A link that joins the shoulder drive (J2) of a 20 kg robot to its elbow drive (J3), both on one side of it. Origin on J2; x to J3, y towards the drives, z back; angles from x to z.

- J2 output: Ø160, face y −98; M12 clusters at 80°, 200°, 320°: radius 68 at 0/±17.5°, radius 47 at 0°; 8 mm dowel, radius 68, 118°
- J3 output, x 585: Ø124, face y −98; clusters at 90°, 270°: radius 48 at 0/±25°; dowel, radius 50, 147°
- Hard plates, 24 wide, under the heads
- M10×1 taper grease plug on each axis
- 40 mm conduit passes lengthwise; M6 clip screws at x 112/478, z 50
- Stop pins: Ø72 at (167, −91, −6); Ø48 at (446, −99, −14), (460, −99, 62)
- User threads: M6 at x 190/411, y −179, z 4/46
- 6 mm gauge holes: (131, −96, −33), (476, −96, 26)
- Estimated loads: 1,250 N m about J2, 700 sideways
- 300 yearly; light

Loads come from two directions and add twist, and a conduit must run through, so the link is a closed tube. At mid-span its walls are about 8 mm on the flat sides and 7 to 9 mm at front and back, but under 6 mm where the front rounds into the side away from the drives.

At 300 a year I sand-cast it in A356, heat-treated. One core forms the tube's bore and an open dish at each end, so nothing has to be welded shut. The dishes let a fitter reach the M12 screws and pull the conduit in.

Each output enters a 5 mm deep bore that centres it. The dowels sit in radial slots, so they set only the angle and do not fight that bore. Under the hard plates 15 mm of metal remains, in pockets sunk 7 mm into the dish floor.

The stop pins sit in 5 mm recesses on raised bosses, so side loads push on metal and the screws only keep the pins from tipping. Seats are milled from both sides.

The user threads break into the tube about 12 mm down, and a screw that goes in some 24 mm presses on the conduit and its power leads. Before the link is made, its drawing must call for a mark at each pad: M6, 12 mm deep at most. The model below still lacks these marks.

CAD program (build123d, mm):

```python
"""Upper arm."""

import math
from functools import cache
from types import SimpleNamespace as Sizes
from build123d import *

ARM_LENGTH = 585  # J2 to J3
STOCK = 3  # on cast faces that are machined
DRAFT = 1.5
LEAD_IN = 0.8  # chamfer of seats and pilots
DRILL_POINT = 140
LARGE_STOP = Sizes(flange=72, thick=12, pcd=54, screw=10, thread=21, shank=30, root=3, length=61, ring=(26, 50, 30))  # J2's pin: bends at 1,600 N m
SMALL_STOP = Sizes(flange=48, thick=8, pcd=36, screw=6, thread=14, shank=16, root=2, length=37, ring=(14, 40, 18))  # J3's pins: bend at 240 N m, which is 11.5 kN from the elbow's lug
STOP_SUNK = 5
STOP_RIM = 4
ZERO_WIDTH = 6  # an axis stands at zero when a gauge of this size fits the groove or hole in both of its links
PITCH = {3: 0.5, 4: 0.7, 5: 0.8, 6: 1, 8: 1.25, 10: 1.5, 12: 1.75, 16: 2}
TAP_DRILL = {3: 2.5, 4: 3.3, 5: 4.2, 6: 5, 8: 6.8, 10: 8.5, 12: 10.2, 16: 14}
CLEAR = {3: 3.4, 4: 4.5, 5: 5.5, 6: 6.6, 8: 9, 10: 11, 12: 13.5, 16: 18}
UP = (0, 0, 1)
NEAR = (0, -1, 0)
FAR = (0, 1, 0)
FRONT = (1, 0, 0)
FLIP = Rot(180, 0, 0)


def spot(x, y, z, out):
    """A place on a face; its z points out of the metal."""
    return Location(Plane((x, y, z), x_dir=(0, 1, 0) if out[0] else (1, 0, 0), z_dir=out))


def polar(r, angle):
    return r * math.cos(math.radians(angle)), r * math.sin(math.radians(angle))


def ring(face, pcd, count, start=0):
    """Places evenly round a bolt circle."""
    return [face * Pos(*polar(pcd / 2, start + 360 * k / count)) for k in range(count)]


def stop_holes(stop, *seats):
    return [p for seat in seats for p in ring(seat, stop.pcd, 4, 45)]


RV110 = Sizes(flange=244, thick=20, pcd=226, count=12, start=12, screw=10, sunk=0, pilot=204, back=36, nose=186, nose_z=28, carrier=160, face=36,
              posts=3, cluster=[(68, -17.5), (68, 0), (68, 17.5), (47, 0)], dowel=(68, 38), ratio=111, grams=17400, rated=1078)
RV40 = Sizes(flange=190, thick=20, pcd=175, count=16, start=0, screw=8, sunk=0, pilot=156, back=36, nose=150, nose_z=28, carrier=124, face=36,
             posts=2, cluster=[(48, -25), (48, 0), (48, 25)], dowel=(50, 57), ratio=153, grams=9300, rated=412)
CARRIER_SCREW = 12
CARRIER_DOWEL = (8, 20)
DOWEL_FLOAT = 1  # each way along a slot that points at the joint's pilot or other dowel, so that its dowel sets only the angle


def cluster_places(unit, face):
    return [face * Pos(*polar(r, a + 360 * k / unit.posts)) for k in range(unit.posts) for r, a in unit.cluster]


def carrier_dowel(unit, face):
    """Its x points away from the reducer's axis."""
    radius, angle = unit.dowel
    return face * Rot(0, 0, angle) * Pos(radius, 0)


SEAT_Y = -62  # where the J2 and J3 reducers sit on their housings
J2_GAUGE = (33, 131)  # where the gauge pin of J2 lies with the arm upright: ahead of the axis and above it
ARM_BOSS_J2, ARM_BOSS_J3 = 104, 83  # radii
ARM_BACK = [(150, 101), (300, 98), (450, 92)]
ARM_FRONT = [(100, -67), (170, -48), (290, -40), (400, -42), (490, -52)]
ARM_FRONT_LEAVES = (-64, -116)  # where the front edge leaves the two bosses
ARM_INNER, ARM_PARTING, ARM_RIM, ARM_OUTER = -96, -107, -132, -176
ARM_LEVELS = [(ARM_INNER, 4), (-100, 1.2), (ARM_PARTING, 0), (-120, 0.6), (-135, 2), (-150, 5), (-162, 10.5), (-171, 20), (ARM_OUTER, 32)]  # y, inset
ARM_SLOPES = ([(10, ARM_RIM), (90, -146), (184, -182)], [(590, ARM_RIM), (510, -148), (423, -182)])  # the rim rises to the tube
DISH_Y = -120
DISHES = ([(0, 0, 91), (114, 24, 42)], [(ARM_LENGTH, 0, 70), (490, 26, 40)])  # x, z, radius of the two ends of each dish
ARM_ROOM = [(130, -140, 24, 22, 32, 18), (170, -142, 24, 24, 46, 21), (215, -137, 27, 31, 57, 28), (300, -136, 28, 32, 59, 29), (390, -137, 27, 31, 57, 28), (430, -142, 26, 24, 47, 21), (464, -140, 26, 22, 33, 18)]
ARM_PAD_Y, CARRIER_Y = -93, SEAT_Y - RV110.face
ARM_PADS = ((0, 89), (ARM_LENGTH, 71))  # x and radius of the faces on the two carriers
J2_CLUSTER_TURN, J3_CLUSTER_TURN, CLUSTER_POCKET, CLUSTER_Y = 80, 90, 26, -113
J2_DISH = spot(0, CLUSTER_Y, 0, NEAR) * Rot(0, 0, J2_CLUSTER_TURN)
J3_DISH = spot(ARM_LENGTH, CLUSTER_Y, 0, NEAR) * Rot(0, 0, J3_CLUSTER_TURN)
J2_CARRIER_HOLES, J3_CARRIER_HOLES = cluster_places(RV110, J2_DISH), cluster_places(RV40, J3_DISH)
ARM_DOWELS = [carrier_dowel(unit, dish * Pos(0, 0, CLUSTER_Y - CARRIER_Y)) * FLIP for unit, dish in ((RV110, J2_DISH), (RV40, J3_DISH))]
ARM_DRAINS, DRAIN_SEAT = [spot(x, DISH_Y + 1, 0, NEAR) for x in (0, ARM_LENGTH)], 38
USER_PADS, USER_PAD = [spot(x, -179, 25, NEAR) for x in (190, 411)], (20, 60)
USER_HOLES = [p * Pos(0, z) for p in USER_PADS for z in (-21, 21)]
ARM_CLIPS = [spot(x, DISH_Y + 1, 19, NEAR) * Rot(0, 0, 90) for x in (112, 478)]
CLIP_THREAD = 12
J2_STOP, J3_STOPS = spot(167, -91, -6, FAR), [spot(446, -99, -14, FAR), spot(460, -99, 62, FAR) * Rot(0, 0, 45)]  # the floors of their recesses; J3 has one for each end
ARM_STOPS = [(LARGE_STOP, J2_STOP)] + [(SMALL_STOP, seat) for seat in J3_STOPS]
J2_STOP_THROUGH, J2_STOP_WALL = stop_holes(LARGE_STOP, J2_STOP)[-1:], 28  # this thread runs out into the tube
J3_GAUGE = (26, 109)  # where the gauge pin of J3 lies with the arm upright: behind the axis and below it
ARM_ZEROS, ARM_ZERO_DEPTH = [spot(J2_GAUGE[1], ARM_INNER, -J2_GAUGE[0], FAR), spot(ARM_LENGTH - J3_GAUGE[1], ARM_INNER, J3_GAUGE[0], FAR)], 10
THICK_CONDUIT = 40
CLIP_REACH = 11  # from the conduit to a clip's screw
ARM_CLIP_HOLES = [p * Pos(THICK_CONDUIT / 2 + CLIP_REACH, 0) for p in ARM_CLIPS]


class Bore(BasePartObject):
    """A flat-bottomed hole or seat, down from each place, with a lead-in."""

    def __init__(self, d, depth, lead=0.0, above=0.0, mode=Mode.ADD):
        mouth = [(d / 2, -lead), (d / 2 + lead, 0)] if lead else []
        super().__init__(turned([(0, -depth), (d / 2, -depth), *mouth, *([(d / 2 + lead, above)] if above or not lead else []), (0, above)]), mode=mode)


class Drilled(BasePartObject):
    """A blind hole that ends in the drill's point; reamed: its size and depth after reaming."""

    def __init__(self, d, depth, reamed=None, mode=Mode.ADD):
        point = d / 2 / math.tan(math.radians(DRILL_POINT / 2))
        mouth = [(d / 2, -reamed[1]), (reamed[0] / 2, -reamed[1]), (reamed[0] / 2, 0)] if reamed else [(d / 2, 0)]
        super().__init__(turned([(0, -depth - point), (d / 2, -depth), *mouth, (0, 0)]), mode=mode)


class Tapped(Drilled):
    """A blind thread, drilled three pitches deeper."""

    def __init__(self, d, depth):
        super().__init__(TAP_DRILL[d], depth + 3 * PITCH[d], (d, depth))


def slot_depth(dowel):
    return dowel[1] / 2 + 1


def slot_floor(dowel):
    with BuildSketch() as floor:
        SlotCenterToCenter(2 * DOWEL_FLOAT, dowel[0])
    return Pos(0, 0, -slot_depth(dowel)) * floor.face()


class DowelSlot(BasePartObject):
    """A blind slot for half of a dowel, along x."""

    def __init__(self, dowel, mode=Mode.ADD):
        super().__init__(Solid.extrude(slot_floor(dowel), (0, 0, slot_depth(dowel))), mode=mode)


def half_section(points, rounds=()):
    """A face in the XZ plane from (radius, z) points; rounds: (index of a point, radius)."""
    face = Face(Wire.make_polygon([(r, 0, z) for r, z in points]))
    for k, radius in rounds:
        face = face.fillet_2d(radius, [face.vertices().sort_by_distance((points[k][0], 0, points[k][1]))[0]])
    return face


def turned(points, rounds=()):
    return Solid.revolve(half_section(points, rounds), 360, Axis.Z)


def barrel(x, z, points, rounds=()):
    """A body of revolution about a line along y, from (radius, y) points."""
    return spot(x, 0, z, FAR) * turned(points, rounds)


def lean(height):
    return abs(height) * math.tan(math.radians(DRAFT))


def outline(points, corner=0.0):
    anticlockwise = sum(a[0] * b[1] - a[1] * b[0] for a, b in zip(points, [*points[1:], points[0]])) > 0
    face = Face(Wire.make_polygon([(*p, 0) for p in (points if anticlockwise else points[::-1])]))
    return face.fillet_2d(corner, face.vertices()) if corner else face


def drafted_box(a, b, back, front=None, draft=DRAFT):
    """A rounded section 2 a by 2 b whose sides lean in from the parting, y = 0."""
    edges, ends, tilt = [], [], math.radians(90 - draft)
    for sx, sy in ((1, 1), (-1, 1), (-1, -1), (1, -1)):
        corner, radius = Vector(sx * (a - b / math.tan(tilt)), sy * b), (front or back) if sx > 0 else back
        ways = [(Vector(sx * a, 0) - corner).normalized(), Vector(-sx, 0)][::sx * sy]
        reach, handle = radius * math.tan(tilt / 2), radius * 4 / 3 * math.tan(tilt / 4)
        ends.append([corner + way * reach for way in ways])
        edges.append(Edge.make_bezier(ends[-1][0], corner + ways[0] * (reach - handle), corner + ways[1] * (reach - handle), ends[-1][1]))
    for k, ridge in enumerate(([], [(-a, 0)], [], [(a, 0)])):
        run = [ends[k][1], *(ridge if draft else []), ends[(k + 1) % 4][0]]
        edges += [Edge.make_line(p, q) for p, q in zip(run, run[1:])]
    return Face(Wire(edges))


def bow(x, y, radius, start, end):
    """A round end as a spline, for lofts."""
    turns = [start + (end - start) * k / 8 for k in range(9)]
    return Edge.make_spline([Vector(x, y) + Vector(*polar(radius, t)) for t in turns], [Vector(*polar(math.radians(end - start) * radius / 8, t + 90)) for t in (start, end)], parameters=list(range(9)), scale=False)


def arc(x, y, radius, start, end):
    return Edge.make_three_point_arc(*[Vector(x, y) + Vector(*polar(radius, t)) for t in (start, (start + end) / 2, end)])


def egg(first, second, end=arc):
    """The outline round two circles, each (x, y, radius)."""
    (x1, y1, r1), (x2, y2, r2) = first, second
    way = math.degrees(math.atan2(y2 - y1, x2 - x1))
    half = math.degrees(math.acos((r1 - r2) / math.hypot(x2 - x1, y2 - y1)))
    a, b = end(*first, way + half, way + 360 - half), end(*second, way - half, way + half)
    return Face(Wire([a, Edge.make_line(a @ 1, b @ 0), b, Edge.make_line(b @ 1, a @ 0)]))


def tapered(face, height, draft=DRAFT):
    """A prism up from the XY plane, with draft."""
    return Solid.extrude_taper(face, (0, 0, height), draft)


def side_view(y):
    """The plane on which x and z are sketched at that y; it looks towards -y."""
    return Plane.XZ.offset(-y)


def rounded(size, corner):
    return outline([(i * size[0] / 2, j * size[1] / 2) for i, j in ((1, 1), (-1, 1), (-1, -1), (1, -1))], corner)


def stop_face(stop):
    """The machined field round a stop's recess."""
    return stop.flange + 2 * STOP_RIM + 4


def stop_recess(stop, seat):
    with BuildPart() as recess:
        with Locations((0, 0, STOP_SUNK)):
            Bore(stop_face(stop), 0, above=STOCK + 1)
            Bore(stop.flange, STOP_SUNK, LEAD_IN)
        with Locations(stop_holes(stop, Location())):
            Tapped(stop.screw, stop.thread)
    return seat * recess.part


def grown(size, by):
    return size[0] + 2 * by, size[1] + 2 * by


def arm_plan(y, inset):
    """The upper arm's outline at one depth."""
    a, b = bow(0, 0, ARM_BOSS_J2 - inset, 89, 360 + ARM_FRONT_LEAVES[0]), bow(ARM_LENGTH, 0, ARM_BOSS_J3 - inset, ARM_FRONT_LEAVES[1], 85)
    front = Edge.make_spline([a @ 1, *[Vector(x, z + inset) for x, z in ARM_FRONT], b @ 0], [a % 1 * 490, b % 0 * 490], parameters=[0, 0.12, 0.26, 0.5, 0.71, 0.88, 1], scale=False)
    back = Edge.make_spline([b @ 1, *[Vector(x, z - inset) for x, z in ARM_BACK[::-1]], a @ 0], [b % 1 * 590, a % 0 * 590], parameters=[0, 0.25, 0.5, 0.75, 1], scale=False)
    return side_view(y) * Face(Wire([a, front, b, back]))


@cache
def arm_outside():
    with BuildPart() as arm:
        loft([arm_plan(y, inset) for y, inset in ARM_LEVELS])
        for slope, end in zip(ARM_SLOPES, (-120, 700)):
            with BuildSketch(Plane.XY):
                with BuildLine():
                    Spline(*slope, tangents=[(1 if end < 0 else -1, 0), Vector(slope[2]) - Vector(slope[1])])
                    Polyline(slope[2], (end, slope[2][1]), (end, ARM_RIM), slope[0])
                make_face()
            extrude(amount=120, both=True, mode=Mode.SUBTRACT)
        for x, radius in ARM_PADS:
            add(barrel(x, 0, [(0, -100), (radius + 1, -100), (radius, ARM_PAD_Y + STOCK), (0, ARM_PAD_Y + STOCK)]))
        for pad in USER_PADS:
            add(pad * Pos(0, 0, -10) * tapered(rounded(grown(USER_PAD, 0.5), 6), 10 + STOCK, 3))
        for stop, seat in ARM_STOPS:
            high, r = seat.position.Y + STOP_SUNK + STOCK - ARM_PARTING, stop.flange / 2 + STOP_RIM
            add(seat * Pos(0, 0, ARM_PARTING - seat.position.Y) * turned([(0, 0), (r + lean(high), 0), (r, high), (0, high)]))
    return arm.part


@cache
def arm_room():
    """The two dishes and the tube's bore between them."""
    with BuildPart() as room:
        for dish in DISHES:
            add(spot(0, DISH_Y - 80, 0, FAR) * tapered(egg(*[(x, -z, r + lean(80)) for x, z, r in dish]), 80))
        fillet(room.edges().group_by(Axis.Y)[-1], 5)
        loft([Plane((x, y, z), x_dir=UP, z_dir=FRONT) * drafted_box(wide, deep, corner, draft=0) for x, y, z, deep, wide, corner in ARM_ROOM])
    return room.part


def clip_seats():
    return [clip * Pos(14, 0) * rounded((54, 20), 7) for clip in ARM_CLIPS]


def cluster_field(unit, wide=CLUSTER_POCKET):
    """The sunk field round one cluster of screws, or the plate that lies in it."""
    with BuildSketch() as field:
        add(outline([polar(r, a) for r, a in unit.cluster]))
        offset(amount=wide / 2)
    return field.face()


with BuildPart() as arm:
    add(arm_outside())
    add(arm_room(), mode=Mode.SUBTRACT)
    split(bisect_by=Plane(USER_PADS[0]), keep=Keep.BOTTOM)
    with BuildPart(mode=Mode.SUBTRACT):  # seats and holes
        for (x, radius), unit, dish in zip(ARM_PADS, (RV110, RV40), (J2_DISH, J3_DISH)):
            with Locations(spot(x, ARM_PAD_Y, 0, FAR)):
                Bore(2 * radius + 6, 0, above=STOCK + 1)
                Bore(unit.carrier, ARM_PAD_Y - CARRIER_Y, LEAD_IN)
            for k in range(unit.posts):
                extrude(dish * Rot(0, 0, 360 * k / unit.posts) * cluster_field(unit), amount=CLUSTER_Y - DISH_Y + 1, dir=NEAR)
        with Locations(J2_CARRIER_HOLES + J3_CARRIER_HOLES):
            Bore(CLEAR[CARRIER_SCREW], 20)
        with Locations(ARM_DRAINS):
            Bore(DRAIN_SEAT, 0, above=3)
            Bore(10, 25)
        with Locations(USER_HOLES):
            Bore(6, 16)
        extrude(clip_seats(), amount=3, dir=NEAR)
        with Locations(ARM_CLIP_HOLES):
            Tapped(6, CLIP_THREAD)
        add([stop_recess(stop, seat) for stop, seat in ARM_STOPS])
        with Locations(J2_STOP_THROUGH):
            Bore(LARGE_STOP.screw, J2_STOP_WALL)
        with Locations(ARM_DOWELS):
            DowelSlot(CARRIER_DOWEL)
        with Locations(ARM_ZEROS):
            Drilled(ZERO_WIDTH, ARM_ZERO_DEPTH)

result = arm.part
```
